The elbow of our robot is an aluminium housing from our own foundry, with its upper rear corner cut away at 45 degrees, so that a fitter can reach the plugs inside. Design the lid that restores the corner.

Datum is a point on the middle line of the cut face, 2 mm down the slope from the face's lower end. The face is about 272 mm long and up to 180 mm wide, with rounded ends. The housing's back runs up into the lid at the low end, its roof runs in at the high end, and both sides carry on flush. There are four M5 threads: 62 mm up the slope at 61 mm to each side, and 232 mm up at 52 mm to each side. Leads and an air hose bulge up to 25 mm out of the face. IP40, painted surroundings, an occasional knock. The lid comes off for service. 400 a year.

The lid has to meet a cast, double-curved skin without a step, so it takes the same surfaces and the same process: sand-cast A356, painted. The foundry pours that alloy for the housing anyway.

Carrying back and roof on until they meet makes it about 70 mm high at the corner, far more than the leads need. The walls are some 6 to 7 mm thick. It is cast rim upward with 2 mm of stock, and the rim is then faced flat, so it closes on the housing without a gasket at IP40.

Long screws through the full height would be awkward. Each screw instead sits in a milled pocket that is open to the outside, with its head 10 mm above the rim. Solid bosses stand behind the pockets, so the milling doesn't break through into the inside. Four M5 x 20 screws then hold the lid, and a straight key reaches all of them.

The part in FreeCAD (millimetres):

```python
"""Elbow cover."""

import math

import FreeCAD as App
import Part
from FreeCAD import Vector


def spline(points, start, end):
    """The cubic spline through points at parameters 0, 1, 2 and so on, with these end tangents."""
    last = len(points) - 1
    sweep = [(points[0] + start * (1 / 3), 0)]
    for k in range(1, last):
        before, ratio = sweep[-1]
        low = 3 if k == 1 else 2
        high = 3 if k == last - 1 else 2
        pivot = (7 if k in (1, last - 1) else 8) - low * ratio
        sweep.append(((points[k] * 12 - before * low) * (1 / pivot), high / pivot))
    poles = [points[-1], points[-1] - end * (1 / 3)]
    for value, ratio in reversed(sweep):
        poles.append(value - poles[-1] * ratio)
    poles.append(points[0])
    curve = Part.BSplineCurve()
    curve.buildFromPolesMultsKnots(poles[::-1], [4] + [1] * (last - 1) + [4], [float(k) for k in range(last + 1)], False, 3)
    return curve.toShape()


def outline(x, y0, y1, z0, z1, n, slope):
    """The section at x: y0 to y1 high, z0 to z1 wide; n is its fullness, slope its draft."""
    y, half, edges = (y0 + y1) / 2, (y1 - y0) / 2, []
    for high in (z1, z0):
        lean = min(slope * abs(high), 0.6 * half)
        turns = [k * math.pi / 400 for k in range(401)]
        rise = [abs(math.sin(t)) ** (2 / n) if 0 < k < 400 else 0 for k, t in enumerate(turns)]
        fine = [Vector(x, -high * r, y + (half - lean * r) * math.copysign(abs(math.cos(t)) ** (2 / n), math.cos(t)))
                for t, r in zip(turns, rise)]
        run = [0]
        for a, b in zip(fine, fine[1:]):
            run.append(run[-1] + (b - a).Length)
        points = [fine[0]]
        for k in range(1, 12):
            s = run[-1] * k / 12
            i = sum(r <= s for r in run) - 1
            points.append(fine[i] + (fine[i + 1] - fine[i]) * ((s - run[i]) / (run[i + 1] - run[i])))
        points.append(fine[-1])
        step = run[-1] / 12 / math.hypot(lean, high)
        start, end = [Vector(0, -way * high, -lean) * step for way in (1, -1)]
        edges.append(spline(points, start, end))
    return Part.Wire(edges)


def even(rows, count):
    """Rows at even steps, on curves through the given ones that never overshoot."""
    steps = [math.hypot(b[0] - a[0], max(abs(v - u) for u, v in zip(a[1:5], b[1:5]))) for a, b in zip(rows, rows[1:])]
    rates = [[(v - u) / h for u, v in zip(a, b)] for a, b, h in zip(rows, rows[1:], steps)]
    slopes = [rates[0], *([2 * p * q / (p + q) if p * q > 0 else 0 for p, q in zip(a, b)] for a, b in zip(rates, rates[1:])), rates[-1]]
    out = []
    for i in range(count):
        s, k = i * sum(steps) / (count - 1), 0
        while k < len(steps) - 1 and s > steps[k]:
            s, k = s - steps[k], k + 1
        t, h = s / steps[k], steps[k]
        out.append([(1 + 2 * t) * (1 - t) ** 2 * a + t * (1 - t) ** 2 * h * p + t * t * (3 - 2 * t) * b + t * t * (t - 1) * h * q
                    for a, b, p, q in zip(rows[k], rows[k + 1], slopes[k], slopes[k + 1])])
    return out


def body(rows, count=24, draft=2):
    """A smooth solid through rows (place, from, to, from, to, fullness)."""
    rows = even(rows, count)
    near = [(rows[max(k - 1, 0)], rows[min(k + 1, count - 1)]) for k in range(count)]
    steep = [min(math.hypot(1, max(abs(b[1] - a[1]), abs(b[2] - a[2])) / (b[0] - a[0])), 4) for a, b in near]
    sections = [outline(*r, math.tan(math.radians(draft)) * s) for r, s in zip(rows, steep)]
    return Part.makeLoft(sections, True, False, False, 8)


CLEARANCE = 5.5
COUNTERBORE = 10


def polar(radius, angle):
    return radius * math.cos(math.radians(angle)), radius * math.sin(math.radians(angle))


def grown(circles, by):
    return tuple((x, y, r + by) for x, y, r in circles)


def hull(circles, z=0):
    """The outline of tangents and arcs round circles that are listed anticlockwise."""
    pairs = list(zip(circles, (*circles[1:], circles[0])))
    normals = [math.degrees(math.atan2(b[1] - a[1], b[0] - a[0]) - math.acos((a[2] - b[2]) / math.dist(a[:2], b[:2]))) for a, b in pairs]

    def on(c, angle):
        return Vector(c[0], c[1], z) + Vector(*polar(c[2], angle), 0)

    edges = []
    for (a, b), first, last in zip(pairs, normals, (*normals[1:], normals[0])):
        edges.append(Part.LineSegment(on(a, first), on(b, first)).toShape())
        edges.append(Part.Arc(on(b, first), on(b, first + (last - first) % 360 / 2), on(b, last)).toShape())
    return Part.Wire(edges)


def pad(circles, start, end, draft=0):
    """That outline extruded from start to end; it narrows by the draft."""
    if not draft:
        return Part.Face(hull(circles, start)).extrude(Vector(0, 0, end - start))
    inset = abs(end - start) * math.tan(math.radians(draft))
    return Part.makeLoft([hull(circles, start), hull(grown(circles, -inset), end)], True, True)


def scallops(spots, angles, grip, sink, run=14):
    """Pockets for the screws' heads, each open toward its angle."""
    r = COUNTERBORE / 2 + 0.3
    return [pad(((x, y, r), (x + polar(run, a)[0], y + polar(run, a)[1], r)), grip, grip + sink) for (x, y), a in zip(spots, angles)]


ELBOW_SKIN = ((-134, 84, 122, -34, 34, 2.6), (-124, 68, 168, -56, 56, 2.8), (-103, 45, 208, -73, 73, 3), (-60, 10, 252, -88, 88, 3.2),
              (0, -30, 276, -94, 94, 3.2), (60, -38, 274, -94, 94, 3.2), (130, -10, 256, -91, 91, 3.2), (212, 12, 230, -86, 86, 3.2))
ELBOW_ROOM = ((-127, 90, 120, -29, 29, 2.6), (-118, 73, 164, -51, 51, 2.8), (-98, 51, 204, -67, 67, 3), (-57, 18, 246, -81, 81, 3.2),
              (0, -20, 269, -87, 87, 3.2), (60, -30, 267, -87, 87, 3.2), (130, -2, 248, -84, 84, 3.2), (187, 14, 230, -80, 80, 3.2))
COVER_ANGLE = 45
COVER_PLANE = App.Placement(Vector(-134, 0, 80), App.Rotation(Vector(0, 1, 0), -COVER_ANGLE))
COVER_SPOTS = ((62, -61), (62, 61), (232, -52), (232, 52))
COVER_GRIP = 10
COVER_SINK = 50
ON_ITS_RIM = COVER_PLANE.inverse()
COVER_SCALLOPS = scallops(COVER_SPOTS, (-110, 110, -50, 50), COVER_GRIP, COVER_SINK, 24)


def cover_bosses(start, end, draft=0):
    return [pad(((x, y, 9), (x + (x - 150) / 5, y * 1.5, 14)), start, end, draft) for x, y in COVER_SPOTS]


def elbow_cover_skin():
    skin = body(ELBOW_SKIN)
    skin.Placement = ON_ITS_RIM
    return skin.common(Part.makeBox(340, 240, 120, Vector(-30, -120, 0)))


def elbow_cover_room():
    room = body(ELBOW_ROOM, count=18)
    room.Placement = ON_ITS_RIM
    for boss in cover_bosses(-5, 80, -3):
        room = room.cut(boss)
    return room


cover = elbow_cover_skin().cut(elbow_cover_room())
for x, y in COVER_SPOTS:
    cover = cover.cut(Part.makeCylinder(CLEARANCE / 2, COVER_GRIP, Vector(x, y, 0)))
for scallop in COVER_SCALLOPS:
    cover = cover.cut(scallop)

result = cover
Part.show(result)
```
